We need the central body of a small servo: gears above, motor and electronics below. Heights run from the floor, x from mid-length.
- Seams: z 5.5 and 27.5; outside at most 41 × 20.1 mm.
- Motor: 17 × 19 mm can, front face z 22.5, x −10.2; 4.9 mm boss, pinion to z 26.1, two 1.6 mm holes at y ±5.
- Gear pins, 1.5 mm: x −10.2, foot z 27.3; x −1.2, in a 3 × 1.4 mm bush from z 23.3.
- A 15 mm wheel turns round x −1.2 at z 24.8 to 25.6. A cup, 7.6 mm bore, covers the motor axis up to z 30.4.
- Output bearing: 6 mm bore, underside z 26.2, x 10. It takes 155 N. Below it, a keyed 13 × 4.5 mm sensor sends a 3 mm shaft through.
- Board: 19.4 × 17.4 × 0.8 mm, underside z 10.2, x 9.4; both +x corners notched 3.4 × 3.3 mm to clear the screw posts.
- Screws: 2 mm, on 35.6 × 15 mm.
- Lead grommet: 5.4 × 2.8 mm neck, z 6.1, +x end.

100,000 a year, assembled without glue.

Everything meets at one level between gears and motor, so I build the part round a 1.1 mm deck at z 23.5 to 24.6. It is moulded in PA6-GF30, with one deep core for the motor and board rooms.

Over the motor pinion stands a 7.0 mm tower, open toward the 15 mm wheel and 0.3 mm clear of the cup. Its 4.95 mm room centres the motor's boss. The post on top has a press-fit hole 3 mm deep for the upper pin. A 1.5 mm peg enters one motor hole and takes the torque, and four crush ribs grip the can 0.05 mm a side, so no glue is needed.

A hollow 5.97 mm spigot carries the output bearing and passes the sensor's shaft through a 3.3 mm hole. The sensor gets a keyed seat and two screw bosses. The board is pushed up against four ledges whose ribs pinch its edges.

The long screw holes are cored from both ends and meet at mid-height. A lip and four guide tabs steer the upper case into place.

CAD program (build123d, mm):

```python
"""Middle case."""

import math
from functools import cache
from build123d import *

LENGTH = 40.7
WIDTH = 19.8
CORNER_R = 1.1
WALL = 1.1
DRAFT = 0.5
ROOT_R = 0.3  # where a cored room's walls meet its floor
LOW_SEAM_Z = 5.5
HIGH_SEAM_Z = 27.5
LIP_PLAY = 0.1
END_FLOAT = 0.25  # for all that is shut in between two mouldings
FACE_GAP = END_FLOAT + 0.3  # between the faces of gears that overlap
OUTPUT_X = 10.0
OUTPUT_CENTRES, MOTOR_CENTRES = 11.2, 9.0  # from the middle pin
MIDDLE_X = OUTPUT_X - OUTPUT_CENTRES
MOTOR_X = MIDDLE_X - MOTOR_CENTRES
FINE = 0.3
FAST_BACKLASH = 0.06
FIRST_WHEEL = dict(module=FINE, teeth=49, shift=-0.45, backlash=FAST_BACKLASH)  # cut a little deeper, for the motor's play in its seat
SCREW_PITCH = 35.6, 15.0
SCREW_HOLE_D = 2.2
POST_R = 1.9
TONGUE_H, SKIRT_T = 0.7, 0.5
DECK_Z = 24.6
LIP_H = 0.7
GUIDE, GUIDE_H = (1.5, 0.9), 2.2  # four tabs that steer the top case before the pins reach their bushes
TOWER_D, TOWER_Z, TOWER_ROOM_D, TOWER_ROOM_Z = 7.0, 27.4, 4.95, 26.4  # over the motor pinion; its room centres the motor's boss
TOWER_POST_D, TOWER_GAP = 3.8, 0.15  # the post is cut back, so that the first gear drops straight past it
GEAR_ROOM = 0.3  # round the tips of a wheel
PARTITION_X, PARTITION_T = -0.9, 0.8  # between motor and board
MOTOR_SEAT_D, MOTOR_PEG_D, MOTOR_PEG_L = 7.0, 1.5, 2.2  # the peg clocks the motor and takes its torque
CRUSH_W, CRUSH, MOTOR_RIB_Z = 0.8, 0.05, 12.0  # ribs that grip motor and board, so much a side
LEAD_IN = 0.3
PIN_D = 1.5
SECOND_PIN_Z = 27.3  # its foot
BUSH_D, BUSH_H, BUSH_BOSS_D, BUSH_FLOOR, BUSH_PROUD = 3.0, 1.4, 5.0, 0.8, 0.1
TOP_BUSH_Z = 36.0  # underside of the two pin bushes in the top case
PLASTIC_PRESS = 0.03
PIN_PRESS = 0.01
DECK_BUSH_Z = DECK_Z + BUSH_PROUD - BUSH_H
STUB_PROUD = 0.1
BREAK = 0.1
CUP_WEB = 1.7
THIRD_WHEEL_T = 3.0
PINION_TOP = TOP_BUSH_Z - END_FLOAT
THIRD_WHEEL_Z = PINION_TOP - STUB_PROUD - THIRD_WHEEL_T
TOWER_POST_Z = THIRD_WHEEL_Z - FACE_GAP - CUP_WEB - STUB_PROUD
OUTPUT_Z = 26.2
BEARING = 6, 10, 2.5  # MR106 open: bore, outside, width
SPIGOT_PLAY = 0.03
RING_SHOULDER = 0.45
MOTOR_D = 17.0
MOTOR_HOLE_Y = 5.0
MOTOR_Z = DECK_BUSH_Z - BUSH_FLOOR  # its front face
POT_D = 13.0
POT_H = 4.5
POT_SHAFT_D = 3.0
POT_KEY_W = 2.0
POT_PLAY = 0.15
POT_SEAT_H = 2.5
POT_SEAT_T = 1.0
POT_PILOT_D = 1.45
POT_SCREW_R, POT_SCREW_ANGLE, POT_BOSS_D = 8.4, 142, 4.0
POT_BOSS_H = POT_H - 0.15  # short, so that the screw heads clamp the potentiometer's rim
POT_Z = DECK_Z - WALL  # its front face
BOARD_X = 9.4
BOARD_Z = 10.2
BOARD_W = 17.4
BOARD_T = 0.8
LEDGE_XS, LEDGE_T, LEDGE_Y = (-6.6, 4.4), 0.9, 7.9  # ribs that the board is pushed up against
LEAD_Z = 6.1
GROMMET_NECK, GROMMET_R = (5.4, 2.8), 0.4
GROMMET_SQUEEZE = 0.4  # the notch is smaller than the neck, which so seals and grips the lead
SLOPE = math.tan(math.radians(DRAFT))
UP = Align.CENTER, Align.CENTER, Align.MIN
SCREWS = [(i * SCREW_PITCH[0] / 2, j * SCREW_PITCH[1] / 2) for i in (-1, 1) for j in (-1, 1)]
POT_SCREWS = [(OUTPUT_X + POT_SCREW_R * math.cos(math.radians(POT_SCREW_ANGLE)), j * POT_SCREW_R * math.sin(math.radians(POT_SCREW_ANGLE))) for j in (-1, 1)]
HOLE_WAIST_Z = (LOW_SEAM_Z + HIGH_SEAM_Z) / 2  # where the two core pins of a screw hole meet
LIP_Z = HIGH_SEAM_Z + LIP_H
SPIGOT_TOP = OUTPUT_Z + BEARING[2] - BREAK
GROMMET_X = LENGTH / 2 + (HOLE_WAIST_Z - LOW_SEAM_Z) * SLOPE  # the end wall's outer face


def level(z):
    return Plane.XY.offset(z)


def tip_d(module, teeth, shift=0.0, **_):
    return module * (teeth + 2 + 2 * shift)


def case_size(z, inset=0.0):
    """Length and width of the case at a height: it is widest at the lower seam and drafts away from it."""
    less = (abs(z - LOW_SEAM_Z) - (HOLE_WAIST_Z - LOW_SEAM_Z)) * SLOPE + inset
    return LENGTH - 2 * less, WIDTH - 2 * less


def case_outline(z, inset=0.0):
    with BuildSketch(level(z)) as outline:
        RectangleRounded(*case_size(z, inset), max(CORNER_R - inset, 0.4))
    return outline.sketch


def post_outline(z, r=POST_R):
    """Four corner blocks, rounded to r about the case screws, which run out past the walls."""
    with BuildSketch(level(z)) as outline:
        with Locations(*[(x + math.copysign(r, x), y + math.copysign(r, y)) for x, y in SCREWS]):
            RectangleRounded(4 * r, 4 * r, r)
    return outline.sketch


def room_outline(z, inset=0.0):
    """The inside of the case, between its walls and its four screw posts."""
    with BuildSketch(level(z)) as outline:
        Rectangle(*case_size(z, WALL + inset))
        add(post_outline(0, POST_R + inset), mode=Mode.SUBTRACT)
    return outline.sketch


def turned(profile):
    """A half section, as (diameter, height) corners, ready to revolve about z."""
    with BuildSketch(Plane.XZ) as section:
        with BuildLine():
            Polyline(*[(d / 2, z) for d, z in profile], close=True)
        make_face()
    return section.sketch


def drafted(d, z0, z1, closing=True):
    """The half section of a boss or core pin of diameter d at z0, which narrows or widens by the draft on its way to z1."""
    return turned([(0, z0), (d, z0), (d + (-2 if closing else 2) * abs(z1 - z0) * SLOPE, z1), (0, z1)])


def drafted_prism(outline, height, closing=True):
    """An extrusion whose sides close or open by the draft as they leave the outline."""
    neutral = Plane(origin=(0, 0, outline.vertices()[0].Z), z_dir=(0, 0, height))
    with BuildPart() as prisms:
        for face in outline.faces():
            with BuildPart() as prism:
                extrude(face, abs(height), dir=neutral.z_dir)
                draft(prism.faces().filter_by(lambda side: side.bounding_box().size.Z > abs(height) / 2), neutral, DRAFT if closing else -DRAFT)
    return prisms.part


def cored_room(outline, height):
    """A room that a core forms beyond the outline: drafted, and rounded at its far end."""
    with BuildPart() as room:
        add(drafted_prism(outline, height))
        fillet(room.faces().group_by(Axis.Z)[-1 if height > 0 else 0].edges(), ROOT_R)
    return room.part


def round_body(section):
    with BuildPart() as body:
        revolve(section, Axis.Z)
    return body.part


def top_edges(part, z):
    return part.edges().filter_by_position(Axis.Z, z - 0.001, z + 0.001).filter_by(lambda e: e.bounding_box().size.Z < 0.001)


def grommet_notch():
    with BuildSketch(Plane.YZ.offset(GROMMET_X + 1)) as notch:
        with Locations((0, LEAD_Z)):
            RectangleRounded(*[size - GROMMET_SQUEEZE for size in GROMMET_NECK], GROMMET_R)
    return notch.sketch


def blind_seat(d, depth):
    """A round seat with a lead-in; its mouth is at z = 0, its floor at z = depth."""
    return round_body(turned([(0, 0), (d + LEAD_IN, 0), (d, math.copysign(LEAD_IN, depth)), (d, depth), (0, depth)]))


def lower_rooms_outline():
    """The rooms for the motor and for the board, on either side of the partition."""
    with BuildSketch(level(LOW_SEAM_Z)) as outline:
        add(room_outline(LOW_SEAM_Z))
        with Locations((PARTITION_X, 0)):
            Rectangle(PARTITION_T, LENGTH, mode=Mode.SUBTRACT)
    return outline.sketch


def ledge_outline(z, inner_y, outer_y):
    """Four ribs at the long walls."""
    with BuildSketch(level(z)) as outline:
        with Locations(*[(BOARD_X + x, 0) for x in LEDGE_XS]), GridLocations(0, inner_y + outer_y, 1, 2):
            Rectangle(LEDGE_T, outer_y - inner_y)
    return outline.sketch


def guide_outline(z, root=0.0):
    """Four tabs that stand just inside the top case's walls and screw posts; their roots run on into both."""
    x, y = SCREW_PITCH[0] / 2 - POST_R - LIP_PLAY, case_size(z, WALL + LIP_PLAY)[1] / 2
    with BuildSketch(level(z)) as outline:
        with GridLocations(2 * x - GUIDE[0] + root, 2 * y - GUIDE[1] + root, 2, 2):
            Rectangle(GUIDE[0] + root, GUIDE[1] + root)
    return outline.sketch


def across(half):
    """A prism along the case, from the +y half of its section as (y, z) corners; both ends of that lie on y = 0."""
    with BuildPart() as prism:
        with BuildSketch(Plane.YZ):
            with BuildLine():
                Polyline(*half, *[(-y, z) for y, z in half[-2::-1]])
            make_face()
        extrude(amount=LENGTH, both=True)
    return prism.part


@cache
def make_middle_case():
    ledge_z, boss_z, in_wall = BOARD_Z + BOARD_T, POT_Z - POT_BOSS_H, (WIDTH - WALL) / 2
    spigot, shoulder = BEARING[0] - SPIGOT_PLAY, BEARING[0] + 2 * RING_SHOULDER
    with BuildPart() as case:
        add(drafted_prism(case_outline(LOW_SEAM_Z), HIGH_SEAM_Z - LOW_SEAM_Z))
        # lip that locates the top case, and the deck inside it
        add(drafted_prism(case_outline(HIGH_SEAM_Z, SKIRT_T + LIP_PLAY), LIP_H))
        add(cored_room(room_outline(LIP_Z), DECK_Z - LIP_Z), mode=Mode.SUBTRACT)
        # guide tabs, rooted in the corners between walls and screw posts
        add(drafted_prism(guide_outline(LIP_Z, root=ROOT_R + LIP_PLAY), DECK_Z - LIP_Z, closing=False))
        extrude(guide_outline(LIP_Z), GUIDE_H - LIP_H)
        chamfer(top_edges(case, HIGH_SEAM_Z + GUIDE_H), LEAD_IN)
        # motor room and board room
        add(cored_room(lower_rooms_outline(), POT_Z - LOW_SEAM_Z), mode=Mode.SUBTRACT)
        # the motor's seat and peg, and four ribs that grip its can
        with Locations((MOTOR_X, 0, MOTOR_Z)):
            Cylinder(MOTOR_SEAT_D / 2, POT_Z - MOTOR_Z, align=UP)
        with Locations((MOTOR_X, MOTOR_HOLE_Y, POT_Z - MOTOR_PEG_L)):
            add(round_body(turned([(0, 0), (MOTOR_PEG_D - 2 * LEAD_IN, 0), (MOTOR_PEG_D, LEAD_IN), (MOTOR_PEG_D, MOTOR_PEG_L), (0, MOTOR_PEG_L)])))
        with BuildPart():
            with BuildSketch(level(MOTOR_RIB_Z), mode=Mode.PRIVATE) as cross:
                with Locations((MOTOR_X, 0)):
                    Rectangle(CRUSH_W, 2 * in_wall)
                with Locations((PARTITION_X, 0)):
                    Rectangle(PARTITION_X + (LENGTH - WALL) / 2, CRUSH_W, align=(Align.MAX, Align.CENTER))
            add(drafted_prism(cross.sketch, POT_Z - MOTOR_RIB_Z, closing=False))
            grip = MOTOR_D - 2 * CRUSH
            with Locations((MOTOR_X, 0, 0)):
                add(round_body(turned([(0, MOTOR_RIB_Z), (grip + 2, MOTOR_RIB_Z), (grip, MOTOR_RIB_Z + 2), (grip, POT_Z), (0, POT_Z)])), mode=Mode.SUBTRACT)
        # ledges for the board, which run on as ribs that grip its edges
        with BuildPart():
            rib_z, grip_y = BOARD_Z - 2, BOARD_W / 2 - CRUSH
            add(drafted_prism(ledge_outline(rib_z, LEDGE_Y, in_wall), POT_Z - rib_z, closing=False))
            add(across([(0, rib_z), (grip_y + LEAD_IN, rib_z), (grip_y, rib_z + 1), (grip_y, ledge_z), (0, ledge_z)]), mode=Mode.SUBTRACT)
        # rebate for the cover's tongue
        extrude(case_outline(LOW_SEAM_Z, SKIRT_T), TONGUE_H, mode=Mode.SUBTRACT)
        extrude(grommet_notch(), -2 * WALL - 1, mode=Mode.SUBTRACT)
        # tower over the motor pinion, open toward the first wheel; it carries the second pin
        with BuildSketch(level(DECK_Z)):
            with Locations((MOTOR_X, 0)):
                Circle(TOWER_D / 2)
            with Locations((MIDDLE_X, 0)):
                Circle(tip_d(**FIRST_WHEEL) / 2 + GEAR_ROOM, mode=Mode.SUBTRACT)
        extrude(amount=TOWER_Z - DECK_Z)
        with BuildSketch(level(TOWER_ROOM_Z)):
            with Locations((MOTOR_X, 0)):
                Circle(TOWER_POST_D / 2)
            with Locations((MIDDLE_X, 0)):
                Circle(tip_d(**FIRST_WHEEL) / 2 + TOWER_GAP, mode=Mode.SUBTRACT)
        extrude(amount=TOWER_POST_Z - TOWER_ROOM_Z)
        with Locations((MOTOR_X, 0, MOTOR_Z)):
            add(blind_seat(TOWER_ROOM_D, TOWER_ROOM_Z - MOTOR_Z), mode=Mode.SUBTRACT)
        with Locations((MOTOR_X, 0, TOWER_POST_Z)):
            add(blind_seat(PIN_D - PIN_PRESS, SECOND_PIN_Z - TOWER_POST_Z), mode=Mode.SUBTRACT)
        # seat of the middle pin's bush
        with Locations((MIDDLE_X, 0, MOTOR_Z)):
            Cylinder(BUSH_BOSS_D / 2, POT_Z - MOTOR_Z, align=UP)
        with Locations((MIDDLE_X, 0, DECK_Z)):
            add(blind_seat(BUSH_D - PLASTIC_PRESS, DECK_BUSH_Z - DECK_Z), mode=Mode.SUBTRACT)
        # keyed seat and screw bosses for the potentiometer
        with BuildSketch(level(POT_Z)):
            with Locations((OUTPUT_X, 0)):
                Circle((POT_D + POT_PLAY) / 2 + POT_SEAT_T)
                Rectangle(POT_D, POT_KEY_W + POT_PLAY, align=(Align.MIN, Align.CENTER), mode=Mode.SUBTRACT)
        extrude(amount=-POT_SEAT_H)
        with Locations(*POT_SCREWS):
            add(round_body(drafted(POT_BOSS_D, POT_Z, boss_z)))
        with Locations(*[(x, y, boss_z) for x, y in POT_SCREWS]):
            add(blind_seat(POT_PILOT_D, POT_BOSS_H), mode=Mode.SUBTRACT)
        with Locations((OUTPUT_X, 0, 0)):
            add(round_body(drafted(POT_D + POT_PLAY, POT_Z, POT_Z - POT_H, closing=False)), mode=Mode.SUBTRACT)
            # spigot of the lower bearing, with the potentiometer's shaft through it
            add(round_body(turned([(0, DECK_Z), (shoulder, DECK_Z), (shoulder, OUTPUT_Z), (spigot, OUTPUT_Z), (spigot, SPIGOT_TOP - LEAD_IN), (spigot - LEAD_IN, SPIGOT_TOP), (0, SPIGOT_TOP)])))
            add(round_body(drafted(POT_SHAFT_D + 2 * POT_PLAY, SPIGOT_TOP, POT_Z, closing=False)), mode=Mode.SUBTRACT)
        # screw holes, cored from both ends
        with Locations(*SCREWS):
            for end in (LOW_SEAM_Z, LIP_Z):
                add(round_body(drafted(SCREW_HOLE_D, HOLE_WAIST_Z, end, closing=False)), mode=Mode.SUBTRACT)
    return case.part


result = make_middle_case()
```
